Each jaw of a small parallel gripper rides on a fixed rail and is pushed by a link. Design the sliding piece between rail, link and finger. Datum is its middle on the rail's axis: x forward, y outward along the rail, z up.

- The rail is 10 mm square and greased.
- The link's pin points backward at y = 4.5, z = 5. A bush for its eye, clamped by an M3 screw, seats at x = -13.8.
- The finger lies against a face at y = -4 and is held by M2.5 screws at x = 0, z = ±10. It may straddle the rail's guide.
- Moving screw heads pass behind, 8.35 mm from the rail's axis.
- At the ends of travel there is room to y = -9.6 and y = 10.
- The link pulls with up to 45 N, and the finger presses back with 30 N at x = 29.5. It must not jam.
- 240 a year, no moulds.

Link and finger act on opposite sides of the rail, so both tilt the piece, and the guide's length decides whether it jams. I use nearly all the room: 18.5 mm, from y = -9 to 9.5. The link's pull acts 15.5 mm behind the rail and 5 mm above it. The lead-ins leave 17.7 mm of that bearing. For a pull along the rail on a free jaw, with both levers added, the guide locks only above a friction of 17.7 / (2 x 20.5) = 0.43. Grease keeps it far below that.

On an object, the finger's lever of 29.5 mm adds its tilt. Pull and finger then load each end of the guide with (45 x 20.5 + 30 x 29.5) / 17.7 = 102 N, and the 15 N between them overcome friction only up to 15 / (2 x 102) = 0.07. At 0.1, a fair value for greased plastic, the jaw still doesn't lock, but a pull of 45 N leaves about 26 N at the finger, not 30 N. When the link lets go, the finger's force alone frees the jaw up to a friction of 17.7 / (2 x 29.5) = 0.30.

It is PETG, printed solid in 0.1 mm layers with the bore upright, so all four sliding faces are walls and need no support. The bore is 10.3 mm, with a lead-in at both ends.

The finger's seat is a block 8 mm thick and 26.6 mm high, with M2.5 inserts in its outer side, so the screws pull them in against plastic. A boss of 7.6 mm carries the pin, in an M3 insert. The back stays 7.5 mm from the axis, 0.85 mm clear of the passing screws. Support under seat and boss is broken off.

The model, in FreeCAD:

```python
"""Carriage. Slides on the greased rail, which runs along y; x is the tool's direction."""

import FreeCAD as App
import Part
from FreeCAD import Vector

CLEAR = {2: 2.4, 2.5: 2.9, 3: 3.4, 4: 4.5, 5: 5.5}  # clearance holes
THIN_SHEET = 2
SERVO_H = 34
SERVO_FACE = SERVO_H / 2
MOUNT_T = 8
GRIP_BACK = MOUNT_T + THIN_SHEET
GRIP_SERVO = GRIP_BACK + SERVO_FACE
WING_BACK = GRIP_SERVO + SERVO_FACE
WING_FRONT = WING_BACK + THIN_SHEET
POST_L = 15
RAIL = 10
RAIL_AT = WING_FRONT + POST_L + RAIL / 2
LINK_EYE = 8
LINK_BACK, END_PLAY = WING_FRONT + 3, 0.3  # the links pass over the screws of the plate that carries the rail
BUSH_L = 3.5
CARRIAGE_BOSS = LINK_BACK - END_PLAY + BUSH_L
JAW_PIVOT = (4.5, 5)  # outward and up from the carriage's middle, so that the link pulls nearly along the rail
CARRIAGE_BACK, CARRIAGE_FRONT, CARRIAGE_T, CARRIAGE_H = -7.5, 9, 8, 26.6
GUIDE_OUT, GUIDE_HALF, GUIDE_H, GUIDE_PLAY, GUIDE_LEAD_IN = 9.5, 7.5, 13.6, 0.3, 0.4
FINGER_SCREWS = (10, -10)
FINGER_TAB = 5
FINGER_FACE = -CARRIAGE_T / 2 - FINGER_TAB


def square(y, side):
    """A square outline across the rail, centred on it."""
    h = side / 2
    return Part.makePolygon([Vector(-h, y, -h), Vector(h, y, -h), Vector(h, y, h), Vector(-h, y, h), Vector(-h, y, -h)])


boss, bore = CARRIAGE_BOSS - RAIL_AT, RAIL + GUIDE_PLAY
length = CARRIAGE_FRONT - CARRIAGE_BACK

carriage = Part.makeBox(length, CARRIAGE_T, CARRIAGE_H, Vector(CARRIAGE_BACK, -CARRIAGE_T / 2, -CARRIAGE_H / 2))
back_edges = [e for e in carriage.Edges
              if e.CenterOfMass.x < CARRIAGE_BACK + 0.01 and abs(e.Length - CARRIAGE_T) < 0.01]
carriage = carriage.makeChamfer(1, back_edges)

guide = Part.makeBox(length, GUIDE_OUT, GUIDE_H, Vector(CARRIAGE_BACK, 0, -GUIDE_H / 2))
tab = Part.makeBox(2 * GUIDE_HALF, -FINGER_FACE, GUIDE_H,
                   Vector(-GUIDE_HALF, FINGER_FACE, -GUIDE_H / 2))  # the guide runs on through the finger's tab
pivot = Part.makeCylinder(LINK_EYE / 2 - 0.2, 1 - GUIDE_HALF - boss,
                          Vector(boss, *JAW_PIVOT), Vector(1, 0, 0))  # carries the link's pivot
carriage = carriage.multiFuse([guide, tab, pivot]).removeSplitter()

carriage = carriage.cut(Part.makeBox(bore, GUIDE_OUT - FINGER_FACE, bore, Vector(-bore / 2, FINGER_FACE, -bore / 2)))
for end, out in ((FINGER_FACE, -1), (GUIDE_OUT, 1)):
    mouth = square(end, bore + 2 * GUIDE_LEAD_IN)
    throat = square(end - out * GUIDE_LEAD_IN, bore)
    carriage = carriage.cut(Part.makeLoft([mouth, throat], True, True))

for z in FINGER_SCREWS:
    top = Vector(0, CARRIAGE_T / 2, z)
    carriage = carriage.cut(Part.makeCylinder(CLEAR[2.5] / 2, CARRIAGE_T, top, Vector(0, -1, 0)))
    carriage = carriage.cut(Part.makeCylinder(1.75, 4.5, top, Vector(0, -1, 0)))  # for heat-set inserts M2.5

carriage = carriage.cut(Part.makeCylinder(2, 5, Vector(boss, *JAW_PIVOT), Vector(1, 0, 0)))  # for a heat-set insert M3

result = carriage
Part.show(result)
```
